A refrigerator door must stop at 115 degrees, and this part on the fixed lower hinge is what it runs against. It stands in an 8 mm hole through the 4 mm hinge plate, 21 mm from the door's axis; a 5 mm steel plate under the door turns with it, 1 mm above the hinge plate, and has a curved slot 13 mm wide whose end meets the part. Someone pushing the open door with 100 N at its handle, 527 mm from the axis, loads the part with 2,500 N, the underside of the door leaves only 6 mm above the hinge plate, and 3,000 are needed each year.

With a lever of only 21 mm, a modest push at the handle becomes 100 x 527 / 21 = 2,500 N here, so strength decides the part. It is turned from S355 bar in two diameters.

The head is 12 mm across and runs in the 13 mm slot with 0.5 mm a side. It is 5 mm high: the door's plate meets it over 4 mm, and 1 mm stays free under the door.

The spigot is 7.9 mm, for the 8 mm hole, and 4 mm long, so it ends flush with the underside of the hinge plate. Shear in it is 2,500 / 49 mm² = 51 MPa. The force acts about 3 mm above the plate; with no help from the shoulder, bending adds 2,500 x 3 / 48 mm³ = 156 MPa, under half the steel's yield point. A 0.5 mm chamfer leads the spigot into its hole and leaves a groove for the weld from below.

The part in CadQuery (millimetres):

```python
"""Stop pin."""

import cadquery as cq

PLATE, HEAVY = 4, 5  # thickness of the hinge plate; height of the head
PIN_END = [(3.45, -PLATE), (3.95, 0.5 - PLATE), (3.95, 0)]  # r, z from the tip
STOP_D = 12
STOP_PIN = [*PIN_END, (STOP_D / 2, 0), (STOP_D / 2, HEAVY)]


def turned(*corners):
    """The outline (r, z), turned about z."""
    return cq.Workplane("XZ").polyline(corners).close().revolve(360, (0, 0), (0, 1))


result = turned((0, -PLATE), *STOP_PIN, (0, HEAVY))
```
